Design the wheel body for a light toy car, without its tyre. Volume is 40,000 a year, four to a car.

The datum is the wheel's middle plane. A plain 4.0 mm steel rod passes through the centre and ends 9 mm outside that plane. The wheel must turn with the rod and stay put, fitted by hand without glue or screws. Inboard, a collar on the rod begins 11.5 mm from the plane.

The rubber tyre is 10 mm wide. Unstretched, its bore is 50 mm, with a groove in the middle 54 mm across and 2 mm wide. It should sit slightly stretched and not creep off.

Each wheel carries 0.9 N. Low weight helps, because the car has very little thrust. Indoor use; expect drops from a table.

The grip on a plain rod is the hard part. Moulded bores vary, so a plain press fit would be loose or split the hub. I make the bore square, 4.2 mm across, which clears the rod, and put a small rib on each flat, 3.8 mm across. The rod flattens the ribs by 0.1 mm each, over about 5 mm. A round 5.2 mm mouth on the inner side guides it in.

The hub is 15 mm across and 11 mm long. Solid, it would be over 5 mm thick and sink as it cools, so it is cored from outside, leaving a 7.6 mm boss and a 1.6 mm outer wall.

The rim is 51 mm across and 9 mm wide, which stretches the tyre by 2%. A bead 55 mm across and 2 mm wide fills its groove. The mould parts round that bead, and the rim tapers by 1° to both sides.

Five swept spokes, 1.8 mm thick, save weight. ABS stands the drops.

The part in CadQuery (millimetres):

```python
"""Wheel. The outer side is +z; the spokes lie flush with the rim's outer edge."""

import math
import cadquery as cq

RIM_D, RIM_WIDTH, RIM_WALL = 51, 9, 1.6
BEAD_D, BEAD_WIDTH = 55, 2  # keys the tyre on the rim
SPOKES = 5
SPOKE_THICK = 1.8
WINDOW_LEAD = ((9, -13), (17, -23), (23.2, -48))  # radius and angle along a window's two edges
WINDOW_TRAIL = ((9, 8), (17, 12), (23.2, 6))
WINDOW_CORNER, WHEEL_FILLET = 0.6, 0.5
HUB_D, HUB_IN, HUB_OUT = 15, 5, 6  # HUB_IN and HUB_OUT from the wheel's middle plane
HUB_WALL, HUB_BOSS = 1.6, 7.6  # cored from the outer side
HUB_BORE, HUB_BORE_CORNER = 4.2, 1.8  # a square bore that clears the rod, with a crush rib along each flat
HUB_GRIP, HUB_RIB_LAND, HUB_RIB_ANGLE = 3.8, 0.1, 60  # across the ribs' lands, which the rod flattens as a hand pushes the wheel on
HUB_SEAT, HUB_MOUTH, LEAD_IN = 6, 5.2, 0.4  # the seat lies behind a round mouth
DRAFT = math.tan(math.radians(1))


def polar(radius, angle):
    return radius * math.cos(math.radians(angle)), radius * math.sin(math.radians(angle))


rim, edge, bead = RIM_D / 2, RIM_WIDTH / 2, BEAD_WIDTH / 2
web, inside, hub = edge - SPOKE_THICK, RIM_D / 2 - RIM_WALL, HUB_D / 2
floor, boss = HUB_WALL - HUB_IN, HUB_BOSS / 2
rim_draft, core_draft = DRAFT * (edge - bead), DRAFT * (HUB_OUT - floor)
roots = [(hub, web), (inside, web), (rim, -bead), (rim, bead), (hub, edge), (hub - HUB_WALL - core_draft, floor), (boss + core_draft, floor)]
outline = [(0, -HUB_IN), (hub - DRAFT * (HUB_IN + web), -HUB_IN), *roots[:2], (inside + DRAFT * (edge + web), -edge), (rim - rim_draft, -edge),
           roots[2], (BEAD_D / 2, -bead), (BEAD_D / 2, bead), roots[3], (rim - rim_draft, edge), roots[4], (hub - LEAD_IN, HUB_OUT),
           (hub - HUB_WALL, HUB_OUT), *roots[5:], (boss, HUB_OUT), (0, HUB_OUT)]
section = (
    cq.Sketch()
    .polygon([*outline, outline[0]])
    .vertices()
    .filter(lambda v: min(math.dist(v.toTuple()[:2], root) for root in roots) < 1e-4)
    .fillet(WHEEL_FILLET)
    .reset()
)
wheel = cq.Workplane("XZ").placeSketch(section).revolve(360, (0, 0, 0), (0, 1, 0))

lead, trail = ([polar(r, a) for r, a in side] for side in (WINDOW_LEAD, WINDOW_TRAIL))
window = (
    cq.Workplane("XY")
    .moveTo(*lead[0])
    .threePointArc(lead[1], lead[2])
    .threePointArc(polar(WINDOW_LEAD[-1][0], (WINDOW_LEAD[-1][1] + WINDOW_TRAIL[-1][1]) / 2), trail[2])
    .threePointArc(trail[1], trail[0])
    .close()
    .extrude(HUB_OUT)
    .edges("|Z")
    .fillet(WINDOW_CORNER)
)
for k in range(SPOKES):
    wheel = wheel.cut(window.rotate((0, 0, 0), (0, 0, 1), k * 360 / SPOKES))

land, (depth, flare) = HUB_RIB_LAND / 2, polar(HUB_BORE - HUB_GRIP, HUB_RIB_ANGLE / 2)
bore = (
    cq.Sketch()
    .rect(HUB_BORE, HUB_BORE)
    .vertices()
    .fillet(HUB_BORE_CORNER)
    .reset()
    .parray(HUB_GRIP / 2, 0, 360, 4)
    .polygon([(0, -land), (depth, -land - flare), (depth, land + flare), (0, land), (0, -land)], mode="s")
    .reset()
)
wheel = wheel.cut(cq.Workplane("XY", origin=(0, 0, HUB_OUT)).placeSketch(bore).extrude(-HUB_OUT - HUB_IN))

mouth, seat = HUB_MOUTH / 2, HUB_OUT - HUB_SEAT
wheel = wheel.cut(
    cq.Workplane("XZ")
    .polyline([(0, -HUB_IN), (mouth + DRAFT * (HUB_IN + seat), -HUB_IN), (mouth, seat), (0, seat + mouth)])
    .close()
    .revolve(360, (0, 0, 0), (0, 1, 0))
)

result = wheel
```
